Everything in a 29 kg wafer robot stands on this part. Millimetres from its axis.

Below: a flat plate with a 70 hole on the axis, M8 threads on a 240 circle at 50, 175, 230 and 290°, and 8 mm pins on a 170 circle at 10 and 190°. The robot is unbolted from above and must return to its taught place.

Above:
- spine, 110 × 20, centred at (0, 104): M6 threads at x 0 and ±40, pin holes of 8 at x ±20;
- stays, 40 × 10, at (−65, 88) turned 155° and (−39, −119) turned −18°: M5 threads 24 apart;
- lift-screw stand at (84, 47): M5 threads, 50 × 28 (x, y), 2,000 N peak;
- motor mount: M5 screws at (111.5, 10), (56.5, 10), (56.5, −66);
- fan, 60 square, blowing down the axis: M4, 50 × 50;
- rubber stop: M4 at (0, 58).

A sheet cover of 267 bore, in three shells, wraps the rim. Its M4 screws lie 10 above the underside, at 35, 145, 200, 220, 320 and 340°.

One disc can take every post and the round cover. It is turned from 6061 aluminium to 267 mm diameter and 15 mm thick. All holes in its face are then cut from below in one set-up, so the pins and the posts' screws share one reference.

Spine, stays and screw stand are held from underneath. Their screw heads sit in 7 mm counterbores, so the base lies flat and 8 mm remains under each head. The lift's 2,000 N peak is 500 N for each of the stand's four screws.

The motor mount, fan and rubber stop screw in from above, into threads in the disc. The four M8 holes are plain 9 mm, for screws put in from above. The two locating holes are 8.02 mm, so the robot slides back onto its pins.

A 57 mm hole lets the fan blow through. Six M4 threads in the rim, 10 mm above the underside, take the cover.

The part in build123d (millimetres):

```python
"""Robot base."""

from build123d import *

PROFILE = 40
FRAME_LOW = 90
SILL_Z = FRAME_LOW + PROFILE
ROBOT_PLATE_T = 12
ROBOT_BASE_T = 15
DOWEL_CIRCLE = 170
ROBOT_BOLTS, ROBOT_BOLT_ANGLES = 240, (50, 175, 230, 290)  # a key reaches them from above once the shells are off
ROBOT_Z = SILL_Z + ROBOT_PLATE_T
BASE_TOP = ROBOT_Z + ROBOT_BASE_T
CAN_D = 267
FLANGE_Z = 745
SKIRT_H = 45
SHELL_LAP = 12
SPINE_T = 20
SPINE_Y = 94
STAY_T = 10
RUNNER_H = 30
LIFT_BRACKET_T = 12
CARRIAGE_Y = SPINE_Y - RUNNER_H - LIFT_BRACKET_T
SCREW_AT = (84, 47)
LIFT_CENTRES = 75
SCREW_STAND_W = 60
LIFT_MOUNT_W = 68
LIFT_MOUNT_LEG = 10
LIFT_FOOT_X = 38
LIFT_FOOT_W = 13
LIFT_MOTOR_AT = (SCREW_AT[0], SCREW_AT[1] - LIFT_CENTRES)
TURN_ANGLE = -138
REACH_ANGLE = -78
CHAIN_ANGLE = 155
CHAIN_R = 96
CHAIN_H = 19
CHAIN_BEND = 38
CLEAR = {2: 2.4, 2.5: 2.9, 3: 3.4, 4: 4.5, 5: 5.5, 6: 6.6, 8: 9}
COUNTERBORE = {3: 6.5, 4: 8, 5: 9.5, 6: 11, 8: 15}
PRESS = 0.02
HIGH = (Align.CENTER, Align.CENTER, Align.MAX)
UP = (0, 0, 1)
DOWN = (0, 0, -1)
RIGHT = (1, 0, 0)
BACK = (0, 1, 0)
CUT, BOTH = Mode.SUBTRACT, (-1, 1)


def on(x, y, z, out=UP, along=None):
    """A place on a face: its z points out of the face."""
    return Location(Plane((x, y, z), x_dir=along or (BACK if out[0] else RIGHT), z_dir=out))


def each(frames, places):
    """Every place in every frame."""
    frames, places = ([v] if isinstance(v, Location) else v for v in (frames, places))
    return [frame * place for frame in frames for place in places]


def lifted(places, by):
    return each(places, Pos(0, 0, by))


def opposite(places, through=0):
    """The same holes from the other side: on the mating face, or on the far face of a plate."""
    return each(places, on(0, 0, -through, DOWN))


def ring(circle, count, start=0, z=0, out=UP):
    return [Rot(0, 0, start + 360 * k / count) * on(circle / 2, 0, z, out) for k in range(count)]


def grid(dx, dy, z=0, out=UP):
    """Four places on a rectangle, or two if one side is nil."""
    return [on(x, y, z, out) for x in sorted({-dx / 2, dx / 2}) for y in sorted({-dy / 2, dy / 2})]


def disc(d, z0, z1, mode=Mode.ADD):
    with Locations((0, 0, (z0 + z1) / 2)):
        Cylinder(d / 2, abs(z1 - z0), mode=mode)


def drill(places, d, depth):
    with Locations(places):
        Cylinder(d / 2, depth, align=HIGH, mode=CUT)


def counterbore(places, m, sunk, depth):
    drill(places, CLEAR[m], depth)
    drill(places, COUNTERBORE[m], sunk)


LIFT_SCREW, LIFT_MOTOR = [Pos(*at) * Rot(0, 0, 90) for at in (SCREW_AT, LIFT_MOTOR_AT)]
CHAIN = Rot(0, 0, CHAIN_ANGLE) * Pos(CHAIN_R, 0)
CHAIN_OUT = CHAIN_BEND + CHAIN_H / 2
STAYS = [CHAIN * Pos(0, -CHAIN_OUT - STAY_T / 2), Rot(0, 0, (TURN_ANGLE + REACH_ANGLE) / 2 + 90) * Pos(0, -125)]
ROBOT_HOLES, ROBOT_DOWELS = [Rot(0, 0, a) * on(ROBOT_BOLTS / 2, 0, 0) for a in ROBOT_BOLT_ANGLES], ring(DOWEL_CIRCLE, 2, 10)
SPINE_HOLES = [on(x, SPINE_T / 2, 0) for x in (-40, 0, 40)]
SPINE_DOWELS = [on(s * 20, SPINE_T / 2, 0) for s in BOTH]
STAY_HOLES = grid(24, 0)
SHELL_ANGLES = {"Front": (270, (-50, 50)), "Left": (150, (-5, 50)), "Right": (30, (-50, 5))}  # each shell's middle, and its screws from there
SHELLS = {name: Rot(0, 0, middle) for name, (middle, _) in SHELL_ANGLES.items()}
SHELL_HOLES = {name: [Rot(0, 0, a) * on(CAN_D / 2, 0, 0, RIGHT) for a in angles] for name, (_, angles) in SHELL_ANGLES.items()}
CAN_HOLES = [SHELLS[name] * hole for name, holes in SHELL_HOLES.items() for hole in holes]
SHELL_LEVELS = (BASE_TOP - 5, FLANGE_Z - SKIRT_H + SHELL_LAP / 2)
SCREW_STAND_HOLES = grid(28, SCREW_STAND_W - LIFT_MOUNT_LEG, 0, DOWN)
LIFT_MOUNT_HOLES = [on(x * LIFT_FOOT_X, y * (LIFT_MOUNT_W - LIFT_FOOT_W) / 2, 0, UP, (x, 0, 0)) for x, y in ((1, -1), (1, 1), (-1, 1))]
FAN_HOLES = grid(50, 50)
LOW_BUFFER = on(0, CARRIAGE_Y + LIFT_BRACKET_T / 2, 0)

t = ROBOT_BASE_T
with BuildPart() as base:
    disc(CAN_D, 0, t)
    disc(57, 0, t, CUT)
    drill(opposite(ROBOT_HOLES), CLEAR[8], t)
    drill(opposite(ROBOT_DOWELS), 8 + PRESS, t)  # it goes back to the taught place
    counterbore(opposite(each(Pos(0, SPINE_Y), SPINE_HOLES)), 6, 7, t)
    drill(each(Pos(0, SPINE_Y, t), SPINE_DOWELS), 8 - PRESS, t)
    counterbore(opposite(each(STAYS, STAY_HOLES)) + each(LIFT_SCREW, SCREW_STAND_HOLES), 5, 7, t)
    drill(lifted(each(LIFT_MOTOR, LIFT_MOUNT_HOLES), t), 5, t)
    drill(lifted(FAN_HOLES + [LOW_BUFFER], t), 4, t)
    drill(each(Pos(0, 0, SHELL_LEVELS[0] - ROBOT_Z), CAN_HOLES), 4, 9)

result = base.part
```
